At the very tail of an underwater glider, this piece joins the antenna to a tubular boom. Datum is the boom's aft end: Ø30, wall 3, with a Ø5.3 hole on each side 12 mm ahead of the datum. The antenna's foot sits on a face that crosses the boom's axis 40 mm aft of the datum, tilted so that the antenna rises 18°. The foot has a Ø45 flange, a Ø20 spigot 20 long and four M3 screws on a 37 circle.

An antenna lead with Ø11 plugs must pass through. A fairing with a Ø53 opening slides over the piece from behind. A recovery line pulls aft with 650 N close to the flange, and waves push 10 N sideways 900 mm out. It lives in seawater; 40 a year.

One solid piece makes the 18° bend, so the bend itself has no joint to work loose in the waves. It is turned to Ø50, which leaves 1.5 mm all round in the fairing's opening and still holds the Ø45 flange. The slanted face is then milled and its holes are drilled square to it.

The Ø20 hole is 26 deep and takes the spigot, which centres the antenna. With 0.04 mm of play the spigot would bear only after the flange had lifted, so the screws carry the 9 N m from the waves: the two that lie 35.6 mm from the flange's far edge take 9,000 / (2 × 35.6) = 126 N each. The line adds 650 × cos 18° / 4 = 155 N on each M3 on average. Its pull across the antenna, 650 × sin 18° = 201 N some 26 mm out from the face, adds 201 × 26 / (2 × 35.6) = 73 N on two of them. The worst screw then bears 354 N, or 70 MPa, a third of what even soft A4-50 stainless yields at.

At the other end the boom enters 22 mm into a Ø30.2 seat, with room for glue. Two M5 screws through the boom's holes back the bond up. A Ø24 bore from that side runs into the spigot hole, so the lead's Ø11 plugs pass. Aluminium 6061-T6, anodised and painted, suits the water and keeps the tail light.

The model, in build123d:

```python
"""Tail plug. z points forward along the boom's axis and y up; the boom's aft end, the datum, is at z = 50."""

import math
from typing import NamedTuple
from build123d import *

ANTENNA_AT = 10
ANTENNA_RISE = 18
SOCKET_SCREW_R = 18.5
SOCKET_SPIGOT = 20
SPAR_D, SPAR_WALL, SPAR_HOLE_IN = 30, 3, 12  # the boom's tube
PLUG_D, PLUG_L, BOOM_AT = 50, 72, 50
PLUS_Z = (0, 0, 1)
MINUS_Z = (0, 0, -1)
COARSE = {2: 0.4, 3: 0.5, 4: 0.7, 5: 0.8, 6: 1}


class Drilling(NamedTuple):
    """A hole from its mouth along a direction. With a pitch it is tapped to its depth; fit means reamed."""

    at: tuple
    along: tuple
    d: float
    depth: float
    pitch: float = 0
    sink: float = 0
    fit: bool = False
    blind: bool = False

    @property
    def drill_d(self):
        return round(self.d - self.pitch, 1)

    @property
    def drill_depth(self):
        return self.depth + 2 * self.pitch * self.blind


def polar(radius, count, first=45):
    angles = [math.radians(first + k * 360 / count) for k in range(count)]
    return [(radius * math.cos(a), radius * math.sin(a)) for a in angles]


def on_face(points, z, along=MINUS_Z):
    return [((x, y, z), along) for x, y in points]


def radial(radius, z, count, first=0):
    return [((radius * x, radius * y, z), (-x, -y, 0)) for x, y in polar(1, count, first)]


def plain(mouths, d, depth, **kind):
    return [Drilling(at, along, d, depth, **kind) for at, along in mouths]


def tapped(mouths, d, depth, pitch=0, blind=True):
    return plain(mouths, d, depth, pitch=pitch or COARSE[d], blind=blind)


def drill(*groups):
    """Cuts groups of like holes into the part being built."""
    for group in groups:
        hole = group[0]
        r, core = hole.d / 2, hole.drill_d / 2
        wall = [(hole.sink / 2 + 1.5, -1.5), (r, hole.sink / 2 - r)] if hole.sink else [(r, 0)]
        wall.append((r, hole.depth))
        if hole.pitch and hole.blind:
            wall += [(core, hole.depth), (core, hole.drill_depth)]
        point = hole.drill_depth + 0.6 * core * hole.blind
        with Locations(*[Plane(origin=h.at, z_dir=h.along, x_dir=None if h.along[2] else PLUS_Z) for h in group]):
            add(turned([(0, wall[0][1]), *wall, (0, point)]), mode=Mode.SUBTRACT)


def sketch(path, plane=Plane.XY):
    """A closed outline. A point with a third number is reached by an arc of that radius, anticlockwise if positive."""
    with BuildSketch(plane) as outline:
        with BuildLine():
            for a, b in zip([path[-1], *path], path):
                if len(b) == 3:
                    RadiusArc(a[:2], b[:2], -b[2])
                elif math.dist(a[:2], b) > 1e-6:
                    Line(a[:2], b)
        make_face()
    return outline.sketch


def section(path):
    """Half the section of a round piece, as (radius, z)."""
    return sketch(path, Plane.XZ)


def turned(path):
    with BuildPart() as body:
        revolve(section(path), Axis.Z)
    return body.part


ANTENNA_PLANE = Plane(Pos(0, 0, ANTENNA_AT) * Rot(ANTENNA_RISE - 180, 0, 0))
SPAR_SEAT_R = SPAR_D / 2 + 0.1


def on_antenna_face(points):
    return [(tuple(ANTENNA_PLANE.from_local_coords(p)), tuple(-ANTENNA_PLANE.z_dir)) for p in points]


SOCKET_SCREWS = polar(SOCKET_SCREW_R, 4)
PLUG_INSIDE = [(SPAR_SEAT_R + 0.5, PLUG_L), (SPAR_SEAT_R, PLUG_L - 0.5), (SPAR_SEAT_R, BOOM_AT), (SPAR_D / 2 - SPAR_WALL, BOOM_AT)]
PLUG_OUTSIDE = [(PLUG_D / 2, 0), (PLUG_D / 2, PLUG_L - 0.5), (PLUG_D / 2 - 0.5, PLUG_L)]
PLUG_WAY = plain(on_face([(0, 0)], PLUG_L), SPAR_D - 2 * SPAR_WALL, 38, blind=True)
PLUG_FACE_HOLES = [plain(on_antenna_face([(0, 0)]), SOCKET_SPIGOT, SOCKET_SPIGOT + 6, blind=True), tapped(on_antenna_face(SOCKET_SCREWS), 3, 7)]
PLUG_SIDE_HOLES = tapped(radial(PLUG_D / 2, BOOM_AT + SPAR_HOLE_IN, 2), 5, 11, blind=False)

with BuildPart() as plug:
    revolve(section([(0, 0), *PLUG_OUTSIDE, *PLUG_INSIDE, (0, BOOM_AT)]), Axis.Z)
    split(bisect_by=ANTENNA_PLANE, keep=Keep.BOTTOM)
    drill(PLUG_WAY, *PLUG_FACE_HOLES, PLUG_SIDE_HOLES)

result = plug.part
```
